A gate valve's mechanism hangs under a removable bonnet and lifts out of the body for service. This part is the frame on the body that the bonnet seals against. Sizes count from the centre of the opening and from the bonnet's flat underside.

- The body's shell, of 4 mm 304L, is 248 × 42 mm outside with 9 mm corners. It ends 5 mm below the bonnet.
- The mechanism passes through at 234 × 32.5 mm.
- The bonnet has 14 blind M6 threads in its underside: seven at 42 mm pitch along each of two lines, 30 mm either side of centre.
- A 96 mm square air cylinder stands on the bonnet's middle.
- Ribs on the shell begin 57 mm below the bonnet.
- The seal is an FKM O-ring, 175 × 2.65 mm.

Keep within 300 × 80 mm. A blocked gate lifts the bonnet with up to 4.5 kN. The joint holds ultra-high vacuum and is baked at 150 °C. We build 300 a year.

The cylinder covers six of the 14 screws, so all of them go in from below. Their heads sink into 11 mm counterbores, 6 mm deep, which leaves 4 mm of metal under each head. At 4.5 kN each screw takes 4,500/14 = 320 N.

The frame is 304L, 270 × 75 × 10 mm, milled from a laser-cut blank. Its opening continues the shell's inside, 240 × 34 mm. A 5 mm deep socket in the underside locates the shell with 0.5 mm of play all round, enough for a folded part.

The O-ring lies in a groove 3.6 mm wide and 2 mm deep, so it is squeezed (2.65 − 2)/2.65 = 25% when the faces meet metal to metal. The groove is 568 mm long on its centreline against the ring's 558 mm, a stretch of under 2%. Between groove and socket 3 mm remains.

The seal face and groove are cut after welding, because the weld pulls a long, narrow frame out of flat.

The model, in build123d:

```python
"""Top flange, seal face up. z = 0 is its underside; the bonnet's underside lies at z = 10."""

from build123d import *

BREAK = 0.4  # the chamfer on cut edges that a hand meets
BODY_W = 248
BODY_T = 42
WALL = 4
BEND_R = 5
FIT_UP = 0.5
INNER_W, INNER_T = BODY_W - 2 * WALL, BODY_T - 2 * WALL
BONNET_L = 270
BONNET_W = 75
TOP_FLANGE_T = 10
CORNER_R = 2
SOCKET_DEEP, BONNET_SINK = 5, (11, 6)
BONNET_SCREWS = [(42 * k, y) for y in (-30, 30) for k in range(-3, 4)]
GROOVE_W = 3.6
GROOVE_DEEP = 2
SEAL_OFF = 4.5


def rims(body):
    """The outer edges of the lowest and the highest face."""
    faces = body.faces().sort_by(Axis.Z)
    return faces[0].outer_wire().edges() + faces[-1].outer_wire().edges()


def mouth(grown=0):
    """The outline of the shell's mouth, grown all round."""
    with BuildSketch() as outline:
        RectangleRounded(INNER_W + 2 * grown, INNER_T + 2 * grown, BEND_R + grown)
    return outline.face()


with BuildPart() as flange:
    with BuildSketch():
        RectangleRounded(BONNET_L, BONNET_W, CORNER_R)
        add(mouth(), mode=Mode.SUBTRACT)
    extrude(amount=TOP_FLANGE_T)
    chamfer(rims(flange), BREAK)
    extrude(mouth(WALL + FIT_UP), SOCKET_DEEP, mode=Mode.SUBTRACT)
    with BuildSketch(Plane.XY.offset(TOP_FLANGE_T)):  # O-ring groove
        add(mouth(SEAL_OFF + GROOVE_W / 2))
        add(mouth(SEAL_OFF - GROOVE_W / 2), mode=Mode.SUBTRACT)
    extrude(amount=-GROOVE_DEEP, mode=Mode.SUBTRACT)
    with Locations(*[Location(at, (180, 0, 0)) for at in BONNET_SCREWS]):
        Hole(3.3)
        CounterSinkHole(BONNET_SINK[0] / 2, BONNET_SINK[0] / 2 + BREAK, BONNET_SINK[1], 90)

result = flange.part
```
